A servo driver's digits and setting keys need a small door that shows the digits, guards the keys and stays up while a fitter works. The driver is 40 mm wide; measure from its lower front left corner, x right, y back, z up. The panel behind the door has its face at y = 2.6, its sides at x = 1.8 and 38.2, and keys standing out to y = 1.6. Each side has a 2.8 mm pivot hole, 1.8 deep, at y = 5.9, z = 146.8, and a pocket 0.35 deep at y = 5.2, z = 125.5. A second recess of that depth ends below the panel's top corner, at z = 147.8; the corner itself is at z = 149.5. Beside the panel the bezel is cut back for the door's sides, to y = 6.65 above z = 123.75 and to y = 9.15 round the pivots. The bezel's face starts again below z = 118.75, and a 6.4 x 3.4 mm socket, flush with y = 0 at x = 20, z = 116.6, should be covered too. The door opens by hand to about 100°. We build 100,000 drivers a year.

The digits must show through and the sides must spring, so the door is injection moulded in smoked polycarbonate. It is a channel with a front 1.4 mm thick, which leaves 0.2 mm to the keys.

Its sides run 0.2 mm outside the panel. Tapered pivots, 2.6 mm in diameter, stand 1.4 mm inwards. To fit the door, each side is sprung out by 1.2 mm until its pivot drops into the hole, so there is no separate hinge pin; that needs a trial for cracking. Springing the sides stretches the inside corners between front and sides, and polycarbonate cracks from a sharp notch, so they are rounded by 0.3 mm. That still passes the panel's top corner by about 0.1 mm as the door turns.

A catch on each side stands 0.35 mm proud. It has to spring its side by only 0.15 mm and then rests free in the pocket. Two sloped nubs of the same height near the top ride over the panel's corner and hold the door up.

The finger tab is 10.5 mm wide and stands 3.5 mm out. It reaches down to z = 113.8 and is hollow, so that it also covers the small socket. Its left and right flanks, outside and in the hollow, lean by 1°, because straight ones would drag in the mould over 3.5 mm.

The model, in FreeCAD:

```python
"""Flap."""

import FreeCAD as App
import Part
from FreeCAD import Vector
from math import atan2, cos, radians, sin, sqrt, tan

WIDTH = 40
HEIGHT = 150
DRAFT = 1
GAP = 0.2
BEZEL_DRAFT = 1.5
FLAP_Z, FLAP_TOP, FLAP_T, CHEEK_Y, CHEEK_KNEE = 119, 149, 1.4, 6.4, 124
PIVOT_Y, PIVOT_Z, EAR_R, PIVOT_D, PIVOT_L = 5.9, 146.8, 3, 2.6, 1.3
PANEL_X = 1.8
CATCH_Y, CATCH_Z, CATCH_D, CATCH_H, CATCH_RAMP = 5.2, 125.5, 1.6, 0.35, 1.1  # each springs its cheek by 0.15: about 5 N at the tab
DETENT_AT = (3.15, 144.5)
DETENT = 1.8
DETENT_RAMP = 30
TAB_W, TAB_OUT, TAB_Z, TAB_TOP, TAB_KNEE = 10.5, 3.5, 113.8, 122.4, 120
PIVOT_TAPER = 3


def across(x, points):
    """Points (y, z) on the plane at x."""
    return [Vector(x, y, z) for y, z in points]


def plan(z, points):
    """Points (x, y) on the plane at z."""
    return [Vector(x, y, z) for x, y in points]


def outline(points):
    """A closed polygon through its corners."""
    return Part.makePolygon([*points, points[0]])


def prism(points, way):
    """A polygon extruded along a vector."""
    return Part.Face(outline(points)).extrude(way)


def fall(run, angle=DRAFT):
    return run * tan(radians(angle))


def cheek(x):
    """The outline of the flap's side (y, z)."""
    turn = 2 * atan2(PIVOT_Z + EAR_R - FLAP_TOP, PIVOT_Y)  # the top edge meets the ear this far round from its crown
    upper = (PIVOT_Y - EAR_R * sin(turn), PIVOT_Z + EAR_R * cos(turn))
    lower = (CHEEK_Y, PIVOT_Z - sqrt(EAR_R**2 - (CHEEK_Y - PIVOT_Y)**2))
    sides = Part.makePolygon(across(x, [upper, (0, FLAP_TOP), (0, FLAP_Z), (0.5, FLAP_Z), (CHEEK_Y, CHEEK_KNEE), lower]))
    ear = Part.Arc(*across(x, [lower, (PIVOT_Y + EAR_R, PIVOT_Z), upper])).toShape()
    return Part.Face(Part.Wire([*sides.Edges, ear]))


def tab_body(points, half):
    """The finger tab or its hollow from its side view; half its width is given at y = 0, and its flanks have draft."""
    front, back = -TAB_OUT - 1, FLAP_T + 1
    body = prism(across(WIDTH / 2 - TAB_W, points), Vector(2 * TAB_W, 0, 0))
    flanks = [(WIDTH / 2 + s * (half + fall(y)), y) for s, y in ((-1, front), (1, front), (1, back), (-1, back))]
    return body.common(prism(plan(TAB_Z - 1, flanks), Vector(0, 0, TAB_TOP - TAB_Z + 2)))


def upright(shape, y):
    """The vertical edges at y."""
    return [e for e in shape.Edges if abs(e.CenterOfMass.y - y) < 1e-3 and e.BoundBox.XLength < 0.01]


inside = PANEL_X - GAP
reach = PIVOT_Y + EAR_R

# a channel in plan, with drafted cheeks and round corners
end = reach + 1  # runs on past the ears
lean = fall(reach, BEZEL_DRAFT)
outer = lean - fall(end, BEZEL_DRAFT)
inner = inside + 0.08 * (reach - end) / (reach - FLAP_T)
channel = prism(plan(FLAP_Z - 1, [
    (lean, 0), (WIDTH - lean, 0), (WIDTH - outer, end), (WIDTH - inner, end),
    (WIDTH - inside - 0.08, FLAP_T), (inside + 0.08, FLAP_T), (inner, end), (outer, end),
]), Vector(0, 0, HEIGHT - FLAP_Z + 2))
channel = channel.makeFillet(0.8, upright(channel, 0))
channel = channel.makeFillet(0.3, upright(channel, FLAP_T))  # inside corners, stretched when the cheeks are sprung out
flap = cheek(-1).extrude(Vector(WIDTH + 2, 0, 0)).common(channel)

# finger tab, hollow over the monitor socket
flap = flap.fuse(tab_body([(0, TAB_TOP), (-TAB_OUT, TAB_KNEE), (-TAB_OUT, TAB_Z + 0.1), (0, TAB_Z)], TAB_W / 2)).removeSplitter()
flap = flap.cut(tab_body([(FLAP_T, TAB_KNEE + 0.8), (0, TAB_KNEE + 0.7), (FLAP_T - TAB_OUT, TAB_KNEE - 0.7), (FLAP_T - TAB_OUT, TAB_Z + 1.3), (FLAP_T, TAB_Z + 1.2)], TAB_W / 2 - 1.2))

bumps = []
for x, way in ((inside - 0.1, 1), (WIDTH - inside + 0.1, -1)):  # pivots, catches and detents
    length = PIVOT_L + GAP
    bumps.append(Part.makeCone(PIVOT_D / 2, PIVOT_D / 2 - fall(length, PIVOT_TAPER), length, Vector(x, PIVOT_Y, PIVOT_Z), Vector(way, 0, 0)))

    crest = x + way * (CATCH_H + 0.1)
    ramp = [(x, CATCH_Y - CATCH_RAMP), (crest, CATCH_Y - 0.2), (crest, CATCH_Y + 0.2), (x, CATCH_Y + CATCH_RAMP)]
    bumps.append(prism(plan(CATCH_Z - CATCH_D / 2, ramp), Vector(0, 0, CATCH_D)))

    y, z = DETENT_AT
    squares = []
    for at, half in ((x, DETENT / 2), (crest, DETENT / 2 - fall(CATCH_H + 0.1, 90 - DETENT_RAMP))):
        squares.append(outline(across(at, [(y - half, z - half), (y + half, z - half), (y + half, z + half), (y - half, z + half)])))
    bumps.append(Part.makeLoft(squares, True, True))

result = flap.multiFuse(bumps).removeSplitter()
Part.show(result)
```
